- Holds one downward-looking infrared stair sensor and keeps emitter light from reaching the receiver inside.
- Datum: middle of the floor of a chassis pocket, z up.
- Pocket: 23.4 × 7.4 mm at its floor, sides opening upward at 1°, 11.5 mm deep. A groove in its +x end, 3.6 mm wide and 0.5 mm deep, runs from 6 mm above the floor to the top; it clears the vestige of the housing's gate, which belongs there.
- Two windows in that floor, 8 × 5.6 mm, centred at x ±6.5.
- A pane that passes infrared lies over each window; its flange is 9.2 × 7.0 × 1.2 mm. The housing is glued into the pocket and keeps both panes down.
- On top: a circuit board, 22 × 6.6 × 1 mm, with a 2.4 mm hole in its middle for a 2.2 × 6.5 mm screw. A 3 mm emitter and a 3 mm receiver hang from it at x ±6.
- No load beyond its own screw; dust from below.
- Three per robot, 300,000 a year.

Stray light is the main risk, so this is one opaque block with two separate cells. Black ABS, injection moulded, suits the count and the small walls.

The block is 23.25 × 7.25 mm at its foot and widens at 1° with the pocket. Each cell is 8.2 × 5.2 mm at the top, which leaves outer walls of about 1.15 mm. Below, a 1.25 mm step clears each 1.2 mm pane. Between the steps a 3.4 mm web stands on the pocket's floor, so light can't cross from one pane to the other.

The solid middle also takes the board's screw. Its blind hole is 6.5 mm deep, and the screw enters 5.5 mm below the board. At 8 mm high, the block leaves 2.5 mm of pocket above the board for the screw's head. The cells and the hole all open upward, so one core forms them.

The model, in build123d:

```python
"""Cliff housing. Two light-tight cells; the web between them stands on the chassis and parts the two panes."""

import math
from build123d import *

SIDES = (-1, 1)
DRAFT, RIB_DRAFT = 1, 0.6
CLIFF_L = 23.4
CLIFF_W = 7.4
CLIFF_H = 8
CLIFF_PITCH = 13
PANE_T = 1.2
CLIFF_WEB = 3.4
PILOT = {1.7: 1.35, 2.2: 1.75, 2.5: 2, 2.9: 2.3}  # cored holes for thread-forming screws
CUT = Mode.SUBTRACT


def tan(degrees):
    return math.tan(math.radians(degrees))


def outline(corners, z=0, inset=0):
    """A closed wire through corners (x, y) or (x, y, radius), moved inward by inset."""
    if sum(a[0] * b[1] - a[1] * b[0] for a, b in zip(corners, [*corners[1:], corners[0]])) < 0:
        corners = corners[::-1]
    points, bends = [Vector(c[0], c[1], z) for c in corners], []
    for k, corner in enumerate(corners):
        arrive, leave = (points[k] - points[k - 1]).normalized(), (points[(k + 1) % len(points)] - points[k]).normalized()
        half = math.atan2(arrive.cross(leave).Z, arrive.dot(leave)) / 2
        inward, convex = Vector(0, 0, 1).cross(arrive + leave).normalized(), math.copysign(1, half)
        tip = points[k] + inward * inset / math.cos(half)
        radius = max(corner[2] - inset * convex, 0.2) if corner[2:] and corner[2] else 0
        run = radius * abs(math.tan(half))
        bends.append((tip - arrive * run, tip + inward * convex * radius * (1 / math.cos(half) - 1), tip + leave * run))
    edges = []
    for bend, following in zip(bends, [*bends[1:], bends[0]]):
        if (bend[0] - bend[2]).length > 1e-6:
            edges.append(Edge.make_three_point_arc(*bend))
        edges.append(Edge.make_line(bend[2], following[0]))
    return Wire(edges)


def prism(corners, z0, z1, draft=DRAFT, inset=0):
    """True to its outline at z0, and drafted toward z1."""
    if not draft:
        return Solid.extrude(Face(outline(corners, z0, inset)), (0, 0, z1 - z0))
    return Solid.make_loft([outline(corners, z0, inset), outline(corners, z1, inset + abs(z1 - z0) * tan(draft))], ruled=True)


def rectangle(x0, x1, y0, y1, radius=0):
    return [(x0, y0, radius), (x1, y0, radius), (x1, y1, radius), (x0, y1, radius)]


def centred(length, width, radius=0, x=0, y=0):
    return rectangle(x - length / 2, x + length / 2, y - width / 2, y + width / 2, radius)


def block(x0, x1, y0, y1, z0, z1, radius=0, draft=DRAFT):
    return prism(rectangle(x0, x1, y0, y1, radius), z0, z1, draft)


def pilot(x, y, z0, z1, screw):
    """The hole for a thread-forming screw, with a lead-in at z0."""
    way = math.copysign(1, z1 - z0)
    return Pos(x, y) * turned([(0, z0 - way * 0.1), (screw / 2 + 0.1, z0 - way * 0.1), (PILOT[screw] / 2, z0 + way * 0.4), (PILOT[screw] / 2 - abs(z1 - z0) * tan(RIB_DRAFT), z1), (0, z1)])


def turned(profile, start=0, sweep=360):
    """A profile of (radius, z) corners turned about z."""
    return Solid.revolve((Plane.XZ * Face(outline(profile))).rotate(Axis.Z, start), sweep, Axis.Z)


with BuildPart() as housing:
    add(prism(centred(CLIFF_L - 0.15, CLIFF_W - 0.15, 1), 0, CLIFF_H, -DRAFT))
    for k in SIDES:
        add(block(k * CLIFF_WEB / 2, k * 20, -9, 9, -0.1, PANE_T + 0.05), mode=CUT)
        add(prism(centred(8.2, CLIFF_W - 2.2, 0.5, k * CLIFF_PITCH / 2), CLIFF_H, 1), mode=CUT)
    add(pilot(0, 0, CLIFF_H, 1.5, 2.2), mode=CUT)

result = housing.part
```
